- Joins a switchboard bay's upright earth conductor to the earth bars of the bays on both sides. It stands low in the cable room, indoors.
- Datum: x from the frame's left side, y from its front, z from the floor. The bar's middle lies at y = 485 and its top at z = 110.
- Links to the next bays are straight, 40 wide, and lie against its underside. Each takes two M12 bolts: at x = 90 and 130 on the left, at 496.5 and 536.5 on the right.
- The upright conductor's foot lies on top, from x = 516.5 to the right, and shares the bolt at 536.5.
- A steel bracket on the wall holds it from above with an M6 bolt at x = 286.
- Earth fault: 60 % of 50 kA, so 30 kA for 1 s.
- Needed: 800 a year.

Everything meets this bar on two flat faces, so it stays a plain length of copper flat, sawn, drilled and tinned. The tin protects the contact faces.

The fault sets its section. At 40 x 6 it matches the links' width. Between the end joints it is weakest at the bracket's 6.6 hole, where 30,000/(33.4 x 6) = 150 A/mm². Bare copper may carry about 159 for one second if it is allowed to reach 200 °C. At the larger end holes, the links lie against the bar and share the current.

It runs from x = 70 to 556.5, which leaves 20 beyond the outermost holes. The four end holes are 13.5 for M12. Two bolts at each end keep a link from turning. On the right, the outer bolt clamps conductor, bar and link in one stack.

The model, in build123d:

```python
"""Earth bar. x runs from the frame's left side; y = 0 is the bar's middle and z = 0 its top, which lie at y = 485 and z = 110 in the bay.
The straight links to the next bays lie under it; the upright conductor's bolt is long enough to take one."""

from build123d import *

FRAME_CLEAR = 6.6  # for the bracket's M6 bolt
TRAY_RIGHT = 560
TAIL_GAP = 0.1
HEAVY_LEAF = 2.5
BAR_THICK = 6
BAR_HOLE = 13.5
BAR_END_HOLES = (20, 60)  # from each end of the bar
NARROW_BAR = 40
RISER_FOOT = 26
EARTH_X = TRAY_RIGHT + HEAVY_LEAF + TAIL_GAP / 2
EARTH_SPAN = (70, EARTH_X - RISER_FOOT + BAR_END_HOLES[0])
EARTH_GUSSET_X = 286


def circles(spots, diameter):
    with BuildSketch(mode=Mode.PRIVATE) as sketch:
        with Locations(*spots):
            Circle(diameter / 2)
    return sketch.sketch


def windows(spots, wide, high, radius=0):
    with BuildSketch(mode=Mode.PRIVATE) as sketch:
        with Locations(*spots):
            RectangleRounded(wide, high, radius) if radius else Rectangle(wide, high)
    return sketch.sketch


def field(u0, u1, v0, v1, radius=0):
    return windows([((u0 + u1) / 2, (v0 + v1) / 2)], abs(u1 - u0), abs(v1 - v0), radius)


def pad(sketch, axis, start, end, mode=Mode.ADD):
    """Extrudes a sketch along an axis. Its coordinates are the other two, in the order x, y, z."""
    start, end = sorted((start, end))
    plane = {"x": Plane.YZ.offset(start), "y": Plane.XZ.offset(-end), "z": Plane.XY.offset(start)}[axis]
    return extrude(plane * sketch, amount=end - start, dir=plane.z_dir, mode=mode)


def cut(sketch, axis, start, end):
    pad(sketch, axis, start, end, Mode.SUBTRACT)


def bar_end_holes(start, end):
    return [(x, 0) for offset in BAR_END_HOLES for x in (start + offset, end - offset)]


with BuildPart() as bar:
    pad(field(*EARTH_SPAN, -NARROW_BAR / 2, NARROW_BAR / 2), "z", -BAR_THICK, 0)
    cut(circles(bar_end_holes(*EARTH_SPAN), BAR_HOLE), "z", -BAR_THICK, 0)
    cut(circles([(EARTH_GUSSET_X, 0)], FRAME_CLEAR), "z", -BAR_THICK, 0)

result = bar.part
```
